A sliding tube tray, one of three side by side at a pitch of 99 mm, needs a front handle that stands solvent and washing; 1500 are needed a year. Sizes run from the deck, in the middle of the inner face of the tray's front wall, with y rearward and z up: the wall's outer face is at y −2.5 and its top at z 33, two posts for 2.9 mm tapping screws from below end at z 22, x ±39.5, y −7, and two ribs at x ±45 run forward to y −33 with tops that fall from z 32 to 28. A hand pulls with up to 30 N and may rest 25 N on the front edge, and its fingers reach in over a shelf at z −4.

Solvent, washing and 1500 pieces a year point to moulded PP. The handle is a shell with 2.5 mm sides, open below and behind, so it leaves the mould along z without slides.

It is 98 mm wide, which leaves 1 mm to its neighbour, and its front bows out to y −44. The lower edge rises from z 3.5 to 21 at the front, so fingers have 25 mm above the shelf.

The 3 mm top lies on the tray's two ribs. With 25 N at the front edge, 11 mm beyond their ends, the screws 26 mm behind hold down only 25 x 11 / 26 = 11 N between them. Two bosses of 6 mm with tapered pilot holes take those screws from below, out of sight.

The top slopes down to the front and has a dish 1.4 mm deep, which leaves 1.6 mm of plastic.

The model, in CadQuery:

```python
"""Tray handle."""

import math
import cadquery as cq

TAPPING_PILOT = 2.3
BOSS_D = 6
TRAY_HALF = 49
TONGUE_L, HANDLE_SCREWS, HANDLE_SEAT = 20, [(-39.5, -7), (39.5, -7)], 22
DRAFT = 0.6  # degrees on the screw bosses; the shell's walls lean by 1
HANDLE_REAR, HANDLE_CORNER, HANDLE_BOW, HANDLE_TOP, HANDLE_SLOPE = -2.7, -37.5, 7, 35, 0.13
HANDLE_LIP, HANDLE_SKIRT, HANDLE_WALL = 21, 3.5, 2.5
DISH_W, DISH_Y, DISH_DEEP = 85, (-13, -14, -36), 1.4


def prism(corners, half_width):
    return cq.Workplane("YZ").polyline(corners).close().extrude(half_width, both=True)


def cones(spots, d_start, d_end, start, end):
    cone = cq.Solid.makeCone(d_start / 2, d_end / 2, end - start)
    return (
        cq.Workplane("XY", origin=(0, 0, start))
        .pushPoints(spots)
        .eachpoint(lambda loc: cone.moved(loc))
    )


def leaning(height, degrees=DRAFT):
    return height * math.tan(math.radians(degrees))


def handle_top(y):
    return HANDLE_TOP + (y - HANDLE_REAR) * HANDLE_SLOPE


def handle_ceiling(y):
    return handle_top(y) - HANDLE_WALL - 0.5


def handle_body(inset):
    """The handle as a solid down to z = 0, or the room inside it, which is open at the rear."""
    def plan(z):
        d = inset + leaning(z, 1) - leaning(HANDLE_SKIRT, 1)
        side, rear = TRAY_HALF - d, HANDLE_REAR - (leaning(z, 1) if not inset else -1)
        return (
            cq.Workplane("XY", origin=(0, 0, z))
            .moveTo(-side, HANDLE_CORNER + d)
            .lineTo(-side, rear)
            .lineTo(side, rear)
            .lineTo(side, HANDLE_CORNER + d)
            .threePointArc((0, HANDLE_CORNER - HANDLE_BOW + d), (-side, HANDLE_CORNER + d))
            .close()
            .val()
        )

    top = handle_ceiling if inset else handle_top
    body = cq.Workplane(obj=cq.Solid.makeLoft([plan(0), plan(HANDLE_TOP + 1)], True))
    body = body.cut(prism([(0, top(0)), (-50, top(-50)), (-50, 50), (0, 50)], 2 * TRAY_HALF))
    if not inset:
        body = (
            body.edges()
            .filter(lambda e: e.BoundingBox().zmin > HANDLE_LIP and e.Center().y < HANDLE_REAR - 2)
            .fillet(1.5)
        )
        back, deep, out = DISH_Y
        dish = [
            (back, handle_top(back)),
            (deep, handle_top(deep) - DISH_DEEP),
            (out, handle_top(out)),
            (out, 50),
            (back, 50),
        ]
        body = body.cut(prism(dish, DISH_W / 2))
    return body


def under_handle(y=(-50, 0), low=0):
    """All that lies under the handle's lower edge, which rises toward the front for the fingers."""
    front, rear = y
    return prism(
        [
            (rear, low),
            (rear, HANDLE_SKIRT),
            (-TONGUE_L, HANDLE_SKIRT),
            (HANDLE_CORNER + 3, HANDLE_LIP),
            (front, HANDLE_LIP),
            (front, low),
        ],
        2 * TRAY_HALF,
    )


top = handle_top(HANDLE_SCREWS[0][1]) - HANDLE_WALL + 0.2
handle = (
    handle_body(0)
    .cut(handle_body(HANDLE_WALL))
    .cut(under_handle())
    .union(cones(HANDLE_SCREWS, BOSS_D, BOSS_D + 2 * leaning(top - HANDLE_SEAT), HANDLE_SEAT, top))
    .cut(cones(HANDLE_SCREWS, TAPPING_PILOT + 0.1, TAPPING_PILOT - 0.1, HANDLE_SEAT, HANDLE_SEAT + 8.5))
)

result = handle
```
